To lift the dustbin out of a robot vacuum, the user puts a fingertip into a well at each end of its polycarbonate top. Each well drops into an opening of 16.2 by 45.2 mm, with a recess round it of 18.2 by 47.2 mm, 1.2 mm deep, so that it ends flush with the top. Below is the dust space, where 15 mm of depth is free, though every millimetre costs capacity.

The bin snaps out with about 12 N and weighs some 3 N when full, so each well takes about 8 N upward. It must let no air through. With two in each robot, the need is 60,000 a year.

This is a small closed cup, moulded in ABS, which can be welded to the polycarbonate top; an unbroken weld also makes it airtight. A flange of 18 by 47 mm and 1.2 mm thick fills the recess flush. It lies on the ledge from above, so the weld alone carries the lift: 8 N on about 110 mm² is only 0.07 MPa. A flat underside would touch the ledge only at its high spots, and an ultrasonic weld there may leak. So a ridge runs all round the underside, 0.3 mm high with a 90° edge, which melts to fill the joint. Its section is only 0.1 mm², and the gap round the flange, 0.1 mm wide and 1.2 mm deep, has room for what is squeezed out, so the flange still sinks flush. The cup below it is 16.1 by 45.1 mm and passes the opening with 0.05 mm a side, which centres it for welding.

Inside, the mouth is 13.6 by 42.6 mm and the depth 9.7 mm, enough for a fingertip while the cup hangs only 11 mm below the top's surface. The walls lean 1° to leave the mould, and there is no undercut, so the finger holds by friction. At a coefficient of 0.5, an 8 N lift needs 16 N of sideways push. An undercut would hold better, but needs a slide in the tool and traps dirt.

The part in build123d (millimetres):

```python
"""Bin grip, centred on x = y = 0; the surface of the bin's top is at z = 73."""

import math
from build123d import *

DRAFT = 1
RIB_ROOT_R = 0.5
DECK_TOP = 73
GRIP = (77, 94, -61, -15)
GRIP_LOW = 62


def rect(x0, x1, y0, y1, radius=0, grow=0):
    (x0, x1), (y0, y1) = sorted((x0, x1)), sorted((y0, y1))
    with BuildSketch() as sketch:
        with Locations(((x0 + x1) / 2, (y0 + y1) / 2)):
            Rectangle(x1 - x0 + 2 * grow, y1 - y0 + 2 * grow)
        if radius:
            fillet(sketch.vertices(), radius + grow)
    return sketch.sketch


def prism(sketch, start, end, lean=0, on=Plane.XY):
    """A sketch drawn from one level to another; it narrows by the draft angle as it goes."""
    way = on.z_dir * math.copysign(1, end - start)
    solids = []
    for face in sketch.faces():
        solid = Solid.extrude(on.offset(start) * face, way * abs(end - start))
        if lean:
            walls = [f for f in solid.faces() if abs(f.normal_at().dot(way)) < 0.5]
            solid = solid.draft(walls, Plane(on.offset(start).origin, z_dir=way), lean)
        solids.append(solid)
    return Part(solids)


def join(shape):
    add(shape.solids())


def cut(shape):
    add(shape.solids(), mode=Mode.SUBTRACT)


def pad(sketch, start, end, lean=0, on=Plane.XY):
    join(prism(sketch, start, end, lean, on))


def pocket(sketch, start, end, lean=0, on=Plane.XY):
    cut(prism(sketch, start, end, lean, on))


def inside_corners(shape, level=None):
    """The edges in which faces meet in a sharp inside corner: all, or those at one height."""
    first, corners = {}, ShapeList()
    for face in shape.faces():
        for edge in face.edges():
            if edge.length < 1e-3 or level is not None and any(abs((edge @ t).Z - level) > 1e-4 for t in (0, 0.5, 1)):
                continue
            normal = face.normal_at(edge @ 0.5)
            if edge in first and first[edge].dot(normal) > 0.25:
                corners.append(edge)
            first[edge] = normal.cross(edge % 0.5)
    return corners


def round_new_corners(part, radius):
    """Rounds the inside corners that the last feature has made."""
    fillet(inside_corners(part) & part.edges(Select.LAST), radius)


width, depth = GRIP[1] - GRIP[0], GRIP[3] - GRIP[2]
shape = (-width / 2, width / 2, -depth / 2, depth / 2)
with BuildPart() as grip:
    pad(rect(*shape, 2, 0.5), DECK_TOP - 1.2, DECK_TOP)
    pad(rect(*shape, 2, -0.45), DECK_TOP - 1.2, GRIP_LOW, DRAFT)
    pocket(rect(*shape, 2.5, -1.7), DECK_TOP, GRIP_LOW + 1.3, DRAFT)
    round_new_corners(grip, RIB_ROOT_R)
    # this ridge under the flange melts into the ledge as the grip is welded in; its tip is 0.05 wide
    pad(rect(*shape, 2, 0.375) - rect(*shape, 2, -0.275), DECK_TOP - 1.2, DECK_TOP - 1.5, 45)

result = grip.part
```
